We need a plain bearing for the free end of a small steel worm in a prosthetic thumb's drive.

From the worm's shoulder outward: first a steel shim, 3 × 6 mm and 0.3 thick, then your part. The journal is 2.97 mm in diameter and 4 mm long from that shoulder. The housing is reamed nylon, and its seat will be made to suit you. It measures 11.8 mm outside near the shoulder and tapers to 9.4 mm, 4.3 mm further out.

When the thumb pinches, the worm pushes toward this end with 120 N while turning at up to 260 rpm. If the thumb is forced, the push reaches 375 N before a slip ring lets go, with the worm standing still. Nylon must see neither the rubbing nor a concentrated load. PTFE grease is packed in at assembly. Each hand has two such drives, so plan on 200 a year.

Both jobs, guiding the journal and taking the push, go to one flanged bush turned from phosphor bronze, which runs well on steel under grease.

The bore is 3 mm, which gives 0.03 mm of play on the journal. The bush is 4 mm long including its flange, about the journal's length. The body is 6 mm in diameter: that leaves 1.7 mm of nylon round it at the housing's narrow end.

The flange, 8 mm across and 1 mm thick, faces the worm. The shim rubs on bronze, and the flange's back spreads the push over the nylon: π/4 × (8² - 6²) = 22 mm². At 375 N that is 17 MPa, where printed PA12 yields near 42. In a normal pinch it is 5.5 MPa.

A small chamfer at the bore's mouth leads the journal in, and another on the outer end starts the bush in its seat.

CAD program (OpenSCAD, mm):

```openscad
// End bush. Its flange takes the worm's thrust in a pinch.
//
// z = 0 is the flange's face against the shim, 0.3 from the worm's shoulder; z runs outward.

$fn = 96;

bush_d = 6;
bush_flange_d = 8;
bush_flange_t = 1;
end_bush = [3, 4];  // bore, length

module bush(bore, length) {
    rotate_extrude()
        polygon([
            [bush_d / 2 - 0.2, length],
            [bush_d / 2, length - 0.2],
            [bush_d / 2, bush_flange_t],
            [bush_flange_d / 2, bush_flange_t],
            [bush_flange_d / 2, 0],
            [bore / 2 + 0.2, 0],
            [bore / 2, 0.2],
            [bore / 2, length]
        ]);
}

bush(end_bush[0], end_bush[1]);
```
